- A robot's sprung wheel arm needs a soft end to its upward travel.
- A fixed upright post, 12 mm in diameter, passes through the arm. A washer-like seat closes the post's top; take that face as z = 0, downward positive.
- At rest, the arm's flat landing face is at z = 67. At the end of travel it has risen 19.1 mm on the post's axis and is tilted 7 degrees, higher toward the rear.
- The landing face has a slot for the post, 27 mm long fore and aft and 15 wide. At rest it is centred on the post; at the end of travel its middle lies 4.7 mm forward of the post's axis.
- A coil spring of 38 mm inside diameter surrounds the post; its lower end shifts up to 4.5 mm sideways at full travel.
- Load at the stop: half of a 74 kg robot at the wheel, 245 N here, often repeated.
- Indoors. 4,000 a year.

The stop is a rubber sleeve on the post, under its top seat, which takes the thrust. Natural rubber of about 70 Shore A stands repeated knocks and springs back.

The diameter is a compromise. It must overlap the 15 mm slot, yet stay inside the coils: 26 mm, which swells to 26.4 on the post, leaves 5.8 mm all round, and the spring's shift uses up to 4.5 of that. Roughly 200 mm² then lands on the flat round the slot, so 245 N presses with about 1.2 MPa.

The length follows from the first touch, at the sleeve's rear edge, 13 mm from the axis: 67 − 19.1 − 13 × tan 7° = 46.3 mm.

The bore is 11 mm, to grip the 12 mm post without glue or clip. The bore of extruded rubber tube this size varies by about 0.5 mm: a nominal 11.7 mm could come out at 12.2, and the sleeve would slide down the post. From 11 mm it comes out at 11.5 at most, and still grips. The sleeve is pushed on wet with alcohol, which then dries. As a plain tube it is cut to length from stock and needs no mould.

CAD program (CadQuery, mm):

```python
"""Bump stop."""

import cadquery as cq

BUMP_SLEEVE = 46.3

SPRING_POST_D = 12

BUMP_D = 26
SLEEVE_BORE = SPRING_POST_D - 1      # extruded tube varies by about 0.5 in the bore, and must still grip

result = cq.Workplane("XY").circle(BUMP_D / 2).circle(SLEEVE_BORE / 2).extrude(BUMP_SLEEVE)
```
